- Housing of a 1.5 kW hoist motor: holds the stator, joins the two end castings and sheds the heat. 3,000 a year.
- Datum: motor axis and front face; z runs rearward, mm.
- Stator core: steel, 150.09 across, z 27 to 122. It has a keyway 4.3 wide and 2 deep along its left side. Torque 13 N m or more at starting, also when hot; the windings' cut-outs open at 140 °C.
- Motor shield at z 0 and end shield at z 130: each has a spigot 149.93 across and 4 long.
- Four M8 screws pass from end to end at (±59, ±74).
- Fan cover: laps over the last 9 mm, 176 square inside with 30 mm corners. Its air blows forward along the outside.
- Rating plate: 76 × 26, on the left side at z 57.
- Dust and splashes, IP54.

Air runs lengthwise, so the cooling surface can be the same all along, and an extrusion gives it for nothing. The section is 174 mm square in 6063-T6, with 28 grooves 7 to 15 mm deep. The floors of all but the widest follow the bore and leave about 5 mm of wall. The widest grooves are on the left and right sides only; above and below, the screws' holes take that place.

The bore is extruded at 147 mm and machined to 150 mm from the front. What is left near the back is a shoulder 1.5 mm high, on which the core stops. The same seat takes the motor shield's spigot, so core and shield share one axis. A short seat at the back takes the end shield.

The core is shrunk in with 0.09 mm. Aluminium grows faster than steel, and that grip is gone after 0.09 / (150 × 11 × 10⁻⁶) = 55 K. A 4 mm hole in the left side therefore takes a pin that stands in the core's keyway. By that keyway the hole opens into the windings' room, and the rating plate covers it but does not seal it, so an open hole would miss IP54. The pin ends 1.8 mm under the surface. When the frame has cooled on the core, that space is filled with a sealing paste good for 140 °C, stiff enough not to run down the hollow pin, and then the plate goes on.

The model, in build123d:

```python
"""Motor frame. Z runs forward along the motor's axis: the front face is at Z = -65, the back at Z = -195."""

from collections import namedtuple
from math import radians, sqrt, tan
from build123d import *

SPIGOT_L = 4
MOTOR_W, MOTOR_R, FRAME_FRONT, FRAME_BACK = 174, 30, -65, -195
GROOVES = [(7.5, 5.5), (22.5, 5.5), (37.5, 5.5), (53.5, 9)]  # place, width
MOTOR_SCREWS = [(x, y) for x in (-59, 59) for y in (-74, 74)]
STATOR_D = 150
CORE_BACK = -187
FRAME_BORE = 147  # as extruded; what is left of it is the shoulder on which the core stops
STATOR_PIN = (4, 12)
STATOR_PIN_Z = -104
MOTOR_TAG_Z = -122
TAG_PINS = (-34.5, 34.5)
FRAME_SPOT = -170
CUT = Mode.SUBTRACT
ORIGIN = [(0, 0)]


def outline(*corners):
    """A polygon from corners (x, y), (x, y, radius) or (x, y, -chamfer)."""
    if sum(a[0] * b[1] - a[1] * b[0] for a, b in zip(corners, corners[1:] + corners[:1])) < 0:
        corners = corners[::-1]
    with BuildSketch() as shape:
        Polygon(*[c[:2] for c in corners], align=None)
        for x, y, size in (c for c in corners if len(c) == 3):
            (fillet if size > 0 else chamfer)(shape.vertices().sort_by_distance((x, y, 0))[0], abs(size))
    return shape.sketch


def pad(sketch, start, end, draft=0, mode=Mode.ADD, on=Plane.XY):
    """Extrudes a sketch between two heights over a plane; with draft it narrows toward the end."""
    solid = Solid.extrude_taper(sketch.face(), (0, 0, abs(end - start)), draft) if draft else Solid.extrude(sketch.face(), (0, 0, abs(end - start)))
    add(on.offset(start) * (solid if end > start else solid.mirror(Plane.XY)), mode=mode)


def turned(*corners, mode=Mode.ADD):
    """Revolves an outline of (radius, z) about Z."""
    revolve(Plane.XZ * outline(*corners), Axis.Z, mode=mode)


SIDE = Plane((0, 0, 0), x_dir=(0, 0, 1), z_dir=(-1, 0, 0))  # sketch (Z, Y), heights toward -X
Holes = namedtuple("Holes", "kind d start end at on through pitch", defaults=(ORIGIN, Plane.XY, False, None))
COARSE = {3: 0.5, 4: 0.7, 5: 0.8, 6: 1, 8: 1.25, 10: 1.5, 12: 1.75}
DRILL_POINT = 140
LEAD_IN = 0.5


def drilled(holes):
    """Diameter and depth of the drill that makes these holes, or goes before their tap or reamer."""
    depth = abs(holes.end - holes.start)
    if holes.kind == "tap":
        pitch = holes.pitch or COARSE[holes.d]
        return round(holes.d - pitch, 1), depth + 2 * pitch
    return (round(holes.d - 0.3, 1), depth + 1) if holes.kind == "ream" else (holes.d, depth)


def machined(table):
    """Cuts sets of holes: fits get a 30 degree lead-in, blind drilled ones end in the drill's point."""
    cutters = []
    for holes in table.values():
        r, depth = holes.d / 2, abs(holes.end - holes.start)
        side = [(r + LEAD_IN, 0), (r, LEAD_IN * tan(radians(60))), (r, depth)] if holes.kind in ("ream", "seat") else [(r, 0), (r, depth)]
        if holes.kind in ("drill", "tap", "ream") and not holes.through:
            d, deep = drilled(holes)
            side += [(d / 2, depth), (d / 2, deep)] * (deep > depth)
            depth = deep + d / 2 / tan(radians(DRILL_POINT / 2))
        inward = 1 if holes.end > holes.start else -1
        hole = Solid.revolve(Plane.XZ * outline(*[(x, holes.start + inward * z) for x, z in ((0, 0), *side, (0, depth))]).face(), 360, Axis.Z)
        cutters += [holes.on.location * Pos(*spot) * hole for spot in holes.at]
    add(cutters, mode=CUT)


def frame_section(bore_d):
    half = MOTOR_W / 2
    with BuildSketch() as section:
        RectangleRounded(MOTOR_W, MOTOR_W, MOTOR_R)
        Circle(bore_d / 2, mode=CUT)
        for place, width in GROOVES:
            depth = min(half - sqrt((STATOR_D / 2 + 5) ** 2 - place ** 2), 15)
            sides = (0, 180) if width > 6 else (0, 90, 180, 270)
            with Locations(*[Rot(0, 0, a) * Pos(half, s * place) for a in sides for s in (-1, 1)]):
                RectangleRounded(2 * depth, width, 2, mode=CUT)
        with Locations(*MOTOR_SCREWS):
            Circle(7, mode=CUT)
    return section.sketch


FRAME_LEAD, FRAME_STEP = 0.8, FRAME_BACK + SPIGOT_L + 0.5
FRAME_SEATS = [  # for the end shield's spigot, and for the core and the motor shield's spigot
    (STATOR_D / 2 + FRAME_LEAD, FRAME_BACK), (STATOR_D / 2, FRAME_BACK + FRAME_LEAD), (STATOR_D / 2, FRAME_STEP), (FRAME_BORE / 2, FRAME_STEP),
    (FRAME_BORE / 2, CORE_BACK), (STATOR_D / 2, CORE_BACK), (STATOR_D / 2, FRAME_FRONT - FRAME_LEAD), (STATOR_D / 2 + FRAME_LEAD, FRAME_FRONT)]
FRAME_HOLES = {
    "spot face": Holes("recess", 11, MOTOR_W / 2, MOTOR_W / 2 - 16, [(FRAME_SPOT, GROOVES[-1][0])], SIDE),
    "stator pin": Holes("drill", STATOR_PIN[0], MOTOR_W / 2, STATOR_D / 2 - 1, [(STATOR_PIN_Z, 0)], SIDE, True),  # filled with sealing paste over the pin
    "plate pins": Holes("drill", 2.5, MOTOR_W / 2, MOTOR_W / 2 - 7, [(MOTOR_TAG_Z + x, 0) for x in TAG_PINS], SIDE)}

with BuildPart() as part:
    pad(frame_section(FRAME_BORE), FRAME_BACK, FRAME_FRONT)
    turned((0, FRAME_BACK), *FRAME_SEATS, (0, FRAME_FRONT), mode=CUT)
    machined(FRAME_HOLES)

result = part.part
```
